A drinks robot needs a rigid arm that carries a cup ring ahead of its last joint. Measure from the centre of the tool face, forward along the joint's axis. At the root, a round plug Ø71.9 mm fills the first 16 mm, with M3 threads in its rim 10 mm ahead, at 168°, 192° and 270° from the top, clockwise as seen from the joint. The joint behind it is Ø78, and its shoulder lies 6.5 mm behind the tool face; a nose of Ø63 fills the step between them. The cup ring, Ø96, has its centre 276 mm ahead; it is screwed on from below by two M4 screws, 13 mm apart and 221.5 mm ahead, against a flat 56 mm under the axis. The worst load is a filled cup of 0.5 kg at the ring's centre. Milk and steam reach every surface, which is wiped daily. Yearly need: 1,000.

A hollow barrel that runs into a slim, offset bar would waste most of a milled block. I make it as an investment casting in A356: the wax die parts along the bar, and one slide draws the barrel's hollow. Only the bore and the holes are machined, and paint closes the surface.

The barrel is Ø78 like the joint and starts 6 mm behind the tool face, so a slot of only 0.5 mm is left at the shoulder. Unfilled, even that slot lets milk into the pocket round the joint's nose, 4.5 mm wide, where no cloth reaches. So a bead of food-grade elastic sealant fills it all round once the arm is screwed on. The 1 mm chamfer on the barrel's edge lets the sealant in, and the bead is smoothed flush with the skin. It is cut and renewed whenever the arm comes off. The barrel's wall is 4.5 mm, and 3 mm where it is bored Ø72 for the plug. Its front is closed, cut off at 21°.

The bar is 25 mm wide and 12 mm thick and ends at 228 mm, where the ring begins. At its root the load gives 4.9 N × 169 mm / 600 mm³ = 1.4 MPa, so stiffness and castability set the section. A 6 mm blend eases the corner there. The M4 threads are 7.6 mm deep and blind, which keeps the bar's top closed.

The part in build123d (millimetres):

```python
"""Tool arm. The origin is the centre of the tool face; z runs forward along the joint's axis, and x points up."""

import functools
import math
from dataclasses import dataclass
from build123d import *

BAND_W, BAND_T, BAND_STRETCH = 9, 1.5, 0.02
LIP_T = 3.5
SEAM_SINK = 0.2  # screw heads under the barrel's skin
LEAD_IN = 0.5
SLIP = 0.01
SLANT = 15
CAP_DEPTH = 25
CAP_WALL = 2
NOTCH_DEPTH = 5
WALL = 3.5
CLAMP_T = 5
SEAL_W = 4
BALL_W = 4
PLATE_T = 5
SHAFT_COLLAR, SHAFT_PILOT = 2, 4
CLAMP_SPIGOT, CLAMP_GAP, SHAFT_GAP = 0.7, 0.5, 0.3
CLAMP_GLAND = (1.8, 1.25)
PIN_L = 8
PIN_ROOM = 0.6
TUBE_ROOM = 0.5
TUBE_OUT = 8
GEAR_EFFICIENCY, TOP_SPEED = 0.7, 180
PLATE_STEP = 0.5
RELIEF_W = 2
NUT_PILOT = 1.5
NOSE_THREAD = 3.5
NOSE_L = NUT_PILOT + RELIEF_W + NOSE_THREAD  # past the wave generator
BRAKE_HUB = 5
RING_GAP = 1.3
RING_DISH = 1
RING_PILOT = 2.5  # the motor's ring is the rear nut of the rotor
PCB_T = 1.6
BOARD_LIFT = 6
ADAPTER_D = 72
ADAPTER_T = 16
TOOL_START, TOOL_TOP, TOOL_SLANT, TOOL_WALL = -6, 75, 21, 4.5  # starts 0.5 off the joint's shoulder; a bead of sealant fills the slot
TOOL_SCREW_Z, TOOL_SCREW_ANGLES = 10, (168, 192, 270)
NECK_Z, NECK_SLANT = 84, 28  # where the neck's back meets the bar's underside
BAR_DROP, BAR_T, BAR_W, BAR_ROUND = 44, 12, 26, 2.5
TOOL_ROUND, TOOL_EDGE, BAR_BLEND = 2, 1, 6  # round the slanted end and the heel; chamfer at the flange; blend from the end into the bar
CUP_Z = 276
CUP_D = 96
TAIL_SCREW_Y = 6.5
TAIL_SCREW_Z = 6.5
METRIC = {2.5: (0.45, 2.9, 4.5, 2), 3: (0.5, 3.4, 5.5, 2.5), 4: (0.7, 4.5, 7, 3), 5: (0.8, 5.5, 8.5, 4), 6: (1, 6.6, 10, 5)}
CSK_D = 6.72  # ISO 10642 M3
UP = (Align.CENTER, Align.CENTER, Align.MIN)


@dataclass(frozen=True)
class Size:
    """One size of joint. z runs along its axis from the output to the cap, x along its branch."""

    name: str
    d: float  # barrel
    front: float  # branch axis to the band at the output
    branch: float  # barrel axis to the band on the branch
    seam_screws: int
    cap_angles: tuple
    cap_pcd: float
    gear: int  # strain wave set
    spline_d: float
    spline_w: float
    spline_pcd: float
    spline_screws: int
    cup_l: float
    boss_d: float
    boss_pcd: float
    boss_angles: tuple  # of the flexspline's screws
    boss_thread: float
    pin_pcd: float
    boss_pins: tuple  # angles of its dowels
    flange_screws: int
    thread: float  # of the output flange's screws
    flange_pcd: float
    roller: tuple  # crossed roller bearing: bore, outside, width
    hub_d: float  # where the output seal runs
    tube_d: float
    journals: tuple  # rotor bearings: front and rear bore
    stator_d: float
    stack: float
    winding: float
    stator_bore: float
    magnet_bore: float
    brake_d: float
    brake_l: float
    rotor_thread: float
    standoff: float
    pillar: float
    ratio: int
    gear_torques: tuple  # N m: the set's limits for the mean and for the repeated peak
    motor_torque: float  # for good
    motor_amps: float  # amplitude of the phase current at that torque
    motor_rpm: int  # at that torque, on 48 V
    brake_torque: float
    grease: float  # grams in the gear

    rated = property(lambda j: min(j.gear_torques[0], round(j.motor_torque * j.ratio * GEAR_EFFICIENCY)))
    speed = property(lambda j: min(TOP_SPEED, 6 * j.motor_rpm // j.ratio))
    r = property(lambda j: j.d / 2)
    lip_r = property(lambda j: j.r - BAND_T)
    socket_r = property(lambda j: j.lip_r - LIP_T)
    room_r = property(lambda j: j.r - WALL)
    pitch_d = property(lambda j: 2.54 * j.gear)
    boss_t = property(lambda j: round(j.pitch_d / 12, 1))
    clamp_pcd = property(lambda j: j.roller[1] + 8)
    clamp_d = property(lambda j: j.clamp_pcd + 7.5)
    band_r = property(lambda j: round(j.lip_r * (1 - BAND_STRETCH) - 0.05, 1))
    collar_d = property(lambda j: j.spline_pcd - 6)  # of the output shaft; the circular spline's screws pass it
    ball_r = property(lambda j: ball_d(j.journals[0]) / 2 + SLIP / 2)
    rotor_seal_d = property(lambda j: j.journals[0] + 10)
    plate_r = property(lambda j: j.room_r - PLATE_STEP)
    rotor_bore = property(lambda j: j.tube_d + 2 * TUBE_ROOM)
    wave_seat = property(lambda j: j.rotor_thread + 1)
    tube_seal_d = property(lambda j: j.tube_d + 6)
    nut_d = property(lambda j: j.tube_seal_d + 6)  # it bears on the cam, inside the flexible bearing
    nut_flats = property(lambda j: j.nut_d - 3)
    brake_seat = property(lambda j: j.journals[1] - 2)
    reader_hub_r = property(lambda j: ball_d(j.tube_d) / 2 + 1.2)
    brake_pcd = property(lambda j: j.brake_d - 6)
    ring_d = property(lambda j: j.brake_d - 13)
    sleeve_r = property(lambda j: j.stator_d / 2 + 5)  # wall round the stator, inside the branch
    # stations along the axis
    face = property(lambda j: -j.front + BAND_W / 2 + 0.5)
    roller_z = property(lambda j: j.face + CLAMP_T)
    recess_z = property(lambda j: j.roller_z - CLAMP_SPIGOT + CLAMP_GAP)
    gland_z = property(lambda j: j.roller_z - CLAMP_SPIGOT + CLAMP_GLAND[1])
    shaft_z = property(lambda j: j.roller_z - SHAFT_PILOT + SHAFT_GAP)
    cup_z = property(lambda j: j.roller_z + j.roller[2] + SHAFT_COLLAR)
    boss_pin_depth = property(lambda j: PIN_L + PIN_ROOM - j.boss_t + 0.2)
    bulkhead = property(lambda j: j.cup_z + j.cup_l)
    spline_z = property(lambda j: j.bulkhead - j.spline_w)
    wave_z = property(lambda j: j.bulkhead - 0.3)
    seal_z = property(lambda j: j.bulkhead + 0.5)
    ball_z = property(lambda j: j.seal_z + SEAL_W + 1)
    stack_z = property(lambda j: j.ball_z + BALL_W + 1 + j.winding)
    plate_z = property(lambda j: j.stack_z + j.stack + j.winding + 1)
    brake_z = property(lambda j: j.plate_z + PLATE_T)
    rear_ball_z = property(lambda j: j.brake_z - BALL_W)
    thread_z = property(lambda j: j.brake_z + BRAKE_HUB + RING_PILOT)
    reader_z = property(lambda j: j.brake_z + j.standoff)
    rotor_z = property(lambda j: (j.spline_z - NOSE_L, j.reader_z - RING_GAP - RING_DISH - 0.2))
    tube_ball_z = property(lambda j: j.reader_z + (PCB_T - BALL_W) / 2)
    board_z = property(lambda j: j.reader_z + PCB_T + BOARD_LIFT)
    tube_z = property(lambda j: (j.shaft_z, j.reader_z + TUBE_OUT))
    top = property(lambda j: j.brake_z + j.pillar + CAP_WALL + NOTCH_DEPTH)
    rim = property(lambda j: Plane(origin=(0, 0, j.top - CAP_DEPTH)).rotated((0, -SLANT, 0)))
    socket = property(lambda j: Plane(origin=(j.branch, 0, 0), x_dir=(0, 0, 1), z_dir=(1, 0, 0)))


SMALL = Size("Small", d=78, front=53, branch=53, seam_screws=8, cap_angles=(60, 180, 300), cap_pcd=62,
             gear=14, spline_d=50, spline_w=6, spline_pcd=44, spline_screws=8, cup_l=24.5, boss_d=23, boss_pcd=18,
             boss_angles=(20, 60, 120, 160, 200, 240, 300, 340), boss_thread=3, pin_pcd=18, boss_pins=(90, 270),
             flange_screws=6, thread=3, flange_pcd=24, roller=(30, 55, 10), hub_d=38, tube_d=12, journals=(25, 20),
             stator_d=50, stack=8, winding=4, stator_bore=35, magnet_bore=26, brake_d=44, brake_l=11.5, rotor_thread=16, standoff=16, pillar=25,
             ratio=100, gear_torques=(14, 36), motor_torque=0.25, motor_amps=3.4, motor_rpm=5000, brake_torque=0.2, grease=5.5)
BAR_END = CUP_Z - CUP_D / 2
TAIL_TAP = (7.6, 9)


def sin(a):
    return math.sin(math.radians(a))


def cos(a):
    return math.cos(math.radians(a))


def tan(a):
    return math.tan(math.radians(a))


def ball_d(bore):
    """Outside of a ball bearing of the 67 series."""
    return bore + (7 if bore >= 20 else 6)


def radial(r, angles, z=0):
    """Places round a barrel, looking outward."""
    return [Rot(0, 0, a) * Pos(r, 0, z) * Rot(0, 90, 0) for a in angles]


def half_section(*corners):
    """Half section of a round piece: corners (r, z), or (r, z, chamfer); a negative chamfer is a radius."""
    with BuildSketch() as sketch:
        with BuildLine():
            Polyline(*[c[:2] for c in corners], close=True)
        make_face()
        for r, z, size in (c for c in corners if len(c) == 3):
            corner = sketch.vertices().sort_by_distance((r, z, 0))[0]
            chamfer(corner, size) if size > 0 else fillet(corner, -size)
    return Plane.XZ * sketch.sketch


def tapped_holes(places, d, thread, drill, pitch=None):
    """Blind tapped holes that go in against each place's z."""
    core = (d - (pitch or METRIC[d][0])) / 2
    with BuildPart() as hole:
        revolve(half_section((0, 1), (d / 2, 1), (d / 2, -thread), (core, -thread), (core, -drill), (0, -drill - core * tan(31))), Axis.Z)
    with Locations(*places):
        add(hole.part, mode=Mode.SUBTRACT)


def sunk_holes(places, depth):
    """Countersunk holes for M3; each place is the top of the screw's head."""
    r = METRIC[3][1] / 2
    with BuildPart() as hole:
        revolve(half_section((0, 0.5), (CSK_D / 2 + 0.5, 0.5), (r, r - CSK_D / 2), (r, -depth), (0, -depth)), Axis.Z)
    with Locations(*places):
        add(hole.part, mode=Mode.SUBTRACT)


TOOL_END = Plane(origin=(SMALL.r, 0, TOOL_TOP), x_dir=(0, 1, 0), z_dir=(sin(TOOL_SLANT), 0, cos(TOOL_SLANT)))
NECK_BACK = Plane(origin=(-BAR_DROP - BAR_T, 0, NECK_Z), x_dir=(0, 1, 0), z_dir=(sin(NECK_SLANT), 0, cos(NECK_SLANT)))


@functools.cache
def tool_arm_outside(start=TOOL_START):
    """Barrel, neck and bar of the cup holder as one solid."""
    r, under, half = SMALL.r, -BAR_DROP - BAR_T, BAR_W / 2
    with BuildPart() as neck:
        with BuildSketch():
            Polygon((-r * cos(55), r * sin(55) - 0.2), (under, half), (under, -half), (-r * cos(55), 0.2 - r * sin(55)), align=None)
        extrude(amount=2 * TOOL_TOP)
        fillet(neck.edges().filter_by(Axis.Z).group_by(Axis.X)[0], BAR_ROUND)
        split(bisect_by=NECK_BACK, keep=Keep.TOP)
        fillet(neck.faces().filter_by(NECK_BACK)[0].edges().sort_by(Axis.X)[:-1], TOOL_ROUND)
    sunk, toe, root = NECK_Z + 10, BAR_BLEND - BAR_DROP, TOOL_TOP + (r + BAR_DROP) * tan(TOOL_SLANT) - 0.2
    with BuildPart() as bar:
        with BuildSketch(Plane.XZ) as side:
            Polygon((under, sunk), (toe, sunk), (toe, root - BAR_BLEND * tan(TOOL_SLANT)), (-BAR_DROP, root), (-BAR_DROP, BAR_END), (under, BAR_END), align=None)
            fillet(side.vertices().sort_by_distance((-BAR_DROP, root, 0))[0], BAR_BLEND)
        extrude(amount=half - 0.5, both=True)
        fillet(bar.faces().filter_by(Plane.XZ).edges().filter_by_position(Axis.Z, root - BAR_BLEND * tan(TOOL_SLANT), BAR_END - 1), BAR_ROUND)
    with BuildPart() as arm:
        with Locations((0, 0, start)):
            Cylinder(r, 2 * TOOL_TOP, align=UP)
        add(neck.part)
        split(bisect_by=TOOL_END, keep=Keep.BOTTOM)
        fillet(arm.faces().filter_by(TOOL_END).sort_by(Axis.Z)[-1].edges(), TOOL_ROUND)
        add(bar.part)
    return arm.part


def tool_arm_inside(start):
    with BuildPart() as room:
        with Locations((0, 0, start)):
            Cylinder(SMALL.r - TOOL_WALL, 2 * TOOL_TOP, align=UP)
        split(bisect_by=TOOL_END.offset(-TOOL_WALL), keep=Keep.BOTTOM)
        fillet(room.edges().filter_by(GeomType.ELLIPSE), 3)
    return room.part


TAIL_SCREWS = [Pos(-BAR_DROP - BAR_T, y, BAR_END - TAIL_SCREW_Z) * Rot(0, -90, 0) for y in (-TAIL_SCREW_Y, TAIL_SCREW_Y)]

with BuildPart() as arm:
    add(tool_arm_outside())
    chamfer(arm.edges().sort_by(Axis.Z)[0], TOOL_EDGE)
    add(tool_arm_inside(TOOL_START), mode=Mode.SUBTRACT)
    revolve(half_section((0, TOOL_START), (ADAPTER_D / 2 + LEAD_IN, TOOL_START), (ADAPTER_D / 2, TOOL_START + LEAD_IN), (ADAPTER_D / 2, ADAPTER_T), (0, ADAPTER_T)), Axis.Z, mode=Mode.SUBTRACT)
    sunk_holes(radial(SMALL.r - SEAM_SINK, TOOL_SCREW_ANGLES, TOOL_SCREW_Z), 4)
    tapped_holes(TAIL_SCREWS, 4, *TAIL_TAP)

result = arm.part
```
